This piece carries an electric cylinder on its machine and passes 60 kN, push or pull, from four 16 mm tie rods on a 110 mm square to four 16 mm mounting holes on 90 x 180 mm. Measured back from the machine's face, which has a 110 H7 locating bore, the barrel's end lies at 40 mm; it has a 125 mm bore, a 120 x 2.5 O-ring and a 5 mm clocking dowel at 38.5, 58 mm, and the tie rods' round nuts, 25 mm across and 30 long, may not stand out of the machine's face. An 80 mm rod slides through a pressed-in bush, 90.1 mm outside and 42 long, which needs grease at mid-length, with an 80 x 88 wiper in front and a buffer ring of 84 x 102 x 6 mm behind; 200 are needed a year, for indoor use at IP54.

The mounting holes lie 35 mm outside the tie rods, so 60 kN bends each half with 30 kN x 35 mm = 1,050 N m. Beside the bush's bore 150 - 90 = 60 mm of width is left; at 40 mm thick that gives about 66 MPa, easy for C45. Bright flat bar is milled to 150 x 220 mm and drilled.

Pilot, spigot and bores are then turned, to keep rod, barrel and machine in line. The pilot is 109.92 mm for the H7 bore, and the 124.92 mm spigot carries the O-ring. Pockets of 26 mm, 31 deep, sink the nuts 1 mm below the face and leave 9 mm of steel under them. The buffer sits 3 mm deep and stands 3 mm out, but an overrunning piston doesn't reach steel: polyurethane keeps its volume, and the ring's 15.8 cm³ can't go into the 9.4 cm³ between seat and rod. The buffer would take the full 60 kN, at about 23 MPa. To let the piston reach steel, the buffer's bore must be 94 mm instead of 84, which leaves 7.4 cm³ to squeeze in; its seat stays as drawn. The grease nipple is sunk 4 mm into the side, out of harm's way, and its 3 mm way leads to the middle of the bush.

CAD program (build123d, mm):

```python
"""Front flange."""

from math import cos, hypot, radians, sin, tan
from build123d import *

EDGE = 0.5
LEAD_IN = 1
SPIGOT_FIT = 0.08
PITCH = {3: 0.5, 4: 0.7, 5: 0.8, 6: 1, 8: 1.25, 10: 1.5, 12: 1.75, 16: 2}
TAP_DRILL = {3: 2.5, 4: 3.3, 5: 4.2, 6: 5, 8: 6.8, 10: 8.5, 12: 10.2, 16: 14}
CLEARANCE = {4: 4.5, 5: 5.5, 6: 6.6, 8: 9, 10: 11, 16: 17}
DRILL_POINT = 140
DOWEL_D = 5
DOWEL_DEPTH = 5
CORNER = 3
ROD_D = 80
FLANGE_W, FLANGE_H, PILOT_D, PILOT_H = 150, 40, 110, 7
FLANGE_L = 220
MOUNT_X, MOUNT_Y, MOUNT_HOLE = 90, 180, 16  # ISO 15552 front flange MF1 for a 125 bore
SPIGOT_H = 8
ORING_ROOT = 121
ORING_GROOVE = 3.4
ORING_Z = 4
WIPER_D = 88
WIPER_GROOVE, WIPER_LIP, WIPER_MOUTH, ROD_HOLE = 5, 2, 84, 81
BUSH_D = 90
BUSH_L = 42
FLANGE_NIPPLE_SUNK = 4  # the bush's nipple lies below the flange's side
BUMPER_SEAT = 3
FRONT_BUMPER_D = 102
BORE = 125
BARREL_DOWEL = (38.5, 58)
TIE_D, TIE_SQUARE = 16, 110
TIE_SEAT_D = 26
TIE_SEAT = 31
NIPPLE = 6
NIPPLE_POCKET = 12
GREASE_WAY = 3
BUSH_Z = FLANGE_H + SPIGOT_H - BUMPER_SEAT - BUSH_L
BUSH_GROOVE_Z = BUSH_L / 2
FLANGE_NIPPLE_X, FLANGE_NIPPLE_Z = FLANGE_W / 2 - FLANGE_NIPPLE_SUNK, BUSH_Z + BUSH_GROOVE_Z


def corners(x, y):
    return [(x / 2, y / 2), (-x / 2, y / 2), (-x / 2, -y / 2), (x / 2, -y / 2)]


TIE_HOLES = corners(TIE_SQUARE, TIE_SQUARE)
MOUNT_HOLES = corners(MOUNT_X, MOUNT_Y)
FITTING_TAP = 8


def broken(points):
    """The corners (diameter, z) of a turned outline; a third number chamfers that corner."""
    out = []
    for k, (d, z, *size) in enumerate(points):
        for other in (points[k - 1], points[(k + 1) % len(points)]) if size else ():
            share = size[0] / hypot((other[0] - d) / 2, other[1] - z)
            out.append((d + (other[0] - d) * share, z + (other[1] - z) * share))
        if not size:
            out.append((d, z))
    return out


def half_section(*points):
    """The sketch that is revolved about Z, from corners (diameter, z)."""
    with BuildSketch(Plane.XZ) as sketch:
        with BuildLine():
            Polyline([(d / 2, z) for d, z in broken(points)], close=True)
        make_face()
    return sketch.sketch


def ring_section(bore, outside, z0, z1, edge=0):
    """A plain ring's half section, with all four edges chamfered by edge."""
    size = (edge,) if edge else ()
    return half_section((bore, z0, *size), (outside, z0, *size), (outside, z1, *size), (bore, z1, *size))


def chamfered_block(width, depth):
    with BuildSketch() as sketch:
        Rectangle(width, depth)
        chamfer(sketch.vertices(), CORNER)
    return sketch.sketch


def top(z):
    return Plane.XY.offset(z)


def under(z):
    """A face that looks down, with x and y as seen from above but for the sign of y."""
    return Plane((0, 0, z), x_dir=(1, 0, 0), z_dir=(0, 0, -1))


def radial(angle, r, z):
    """A face that looks outward at that angle; its y runs along Z."""
    c, s = cos(radians(angle)), sin(radians(angle))
    return Plane((r * c, r * s, z), x_dir=(-s, c, 0), z_dir=(c, s, 0))


def point_of(d, angle=DRILL_POINT):
    """Height of a drill's point."""
    return d / 2 / tan(radians(angle / 2))


def drill_depth(size, depth):
    """A blind tapped hole is drilled three pitches deeper than its thread."""
    return depth + 3 * PITCH[size]


def cut_holes(face, places, section):
    """Cuts a hole of that half section into the face at each place."""
    with BuildPart(mode=Mode.PRIVATE) as tool:
        revolve(section, Axis.Z)
    with Locations(face), Locations(*places):
        add(tool.part, mode=Mode.SUBTRACT)


def plain_holes(face, places, d, depth):
    cut_holes(face, places, half_section((0, 0), (d, 0), (d, -depth), (0, -depth)))


def drilled_holes(face, places, d, depth, angle=DRILL_POINT):
    cut_holes(face, places, half_section((0, 0), (d, 0), (d, -depth), (0, -depth - point_of(d, angle))))


def tapped_holes(face, places, size, depth):
    core, deep = TAP_DRILL[size], drill_depth(size, depth)
    cut_holes(face, places, half_section((0, 0), (size, 0), (size, -depth), (core, -depth), (core, -deep), (0, -deep - point_of(core))))


def dowel_hole(face, place):
    drilled_holes(face, [place], DOWEL_D, DOWEL_DEPTH + 1)


HERE = [(0, 0)]
FLANGE_PILOT = [(PILOT_D - SPIGOT_FIT, -PILOT_H, EDGE), (PILOT_D - SPIGOT_FIT, 0)]  # for the machine's 110 H7 bore
FLANGE_SPIGOT = [(BORE - SPIGOT_FIT, FLANGE_H), (BORE - SPIGOT_FIT, FLANGE_H + SPIGOT_H, LEAD_IN)]
FLANGE_INSIDE = [
    (WIPER_MOUTH, -PILOT_H, EDGE), (WIPER_MOUTH, -PILOT_H + WIPER_LIP + WIPER_GROOVE), (ROD_HOLE, -PILOT_H + WIPER_LIP + WIPER_GROOVE),
    (ROD_HOLE, BUSH_Z), (BUSH_D, BUSH_Z), (BUSH_D, BUSH_Z + BUSH_L, LEAD_IN), (FRONT_BUMPER_D, BUSH_Z + BUSH_L),
    (FRONT_BUMPER_D, FLANGE_H + SPIGOT_H, EDGE)]

spigot_top = FLANGE_H + SPIGOT_H
with BuildPart() as part:
    extrude(chamfered_block(FLANGE_W, FLANGE_L), FLANGE_H)
    revolve(half_section((0, -PILOT_H), *FLANGE_PILOT, (0, 0)), Axis.Z)
    revolve(half_section((0, FLANGE_H), *FLANGE_SPIGOT, (0, spigot_top)), Axis.Z)
    revolve(half_section((0, -PILOT_H - 1), (PILOT_D, -PILOT_H - 1), (PILOT_D, -PILOT_H), *FLANGE_INSIDE, (BORE, spigot_top), (BORE, spigot_top + 1), (0, spigot_top + 1)), Axis.Z, mode=Mode.SUBTRACT)
    revolve(ring_section(ROD_HOLE, WIPER_D, -PILOT_H + WIPER_LIP, -PILOT_H + WIPER_LIP + WIPER_GROOVE), Axis.Z, mode=Mode.SUBTRACT)
    revolve(ring_section(ORING_ROOT, BORE, FLANGE_H + ORING_Z - ORING_GROOVE / 2, FLANGE_H + ORING_Z + ORING_GROOVE / 2), Axis.Z, mode=Mode.SUBTRACT)
    with Locations(under(0)), Locations(*TIE_HOLES):
        CounterBoreHole(CLEARANCE[TIE_D] / 2, TIE_SEAT_D / 2, TIE_SEAT, FLANGE_H)
    with Locations(*MOUNT_HOLES):
        Hole(MOUNT_HOLE / 2)
    dowel_hole(top(FLANGE_H), BARREL_DOWEL)
    # grease way to the rod bush
    seat = radial(0, FLANGE_NIPPLE_X, FLANGE_NIPPLE_Z)
    plain_holes(radial(0, FLANGE_W / 2, FLANGE_NIPPLE_Z), HERE, NIPPLE_POCKET, FLANGE_NIPPLE_SUNK)
    tapped_holes(seat, HERE, NIPPLE, FITTING_TAP)
    plain_holes(seat, HERE, GREASE_WAY, FLANGE_NIPPLE_X - ROD_D / 2)

result = part.part
```
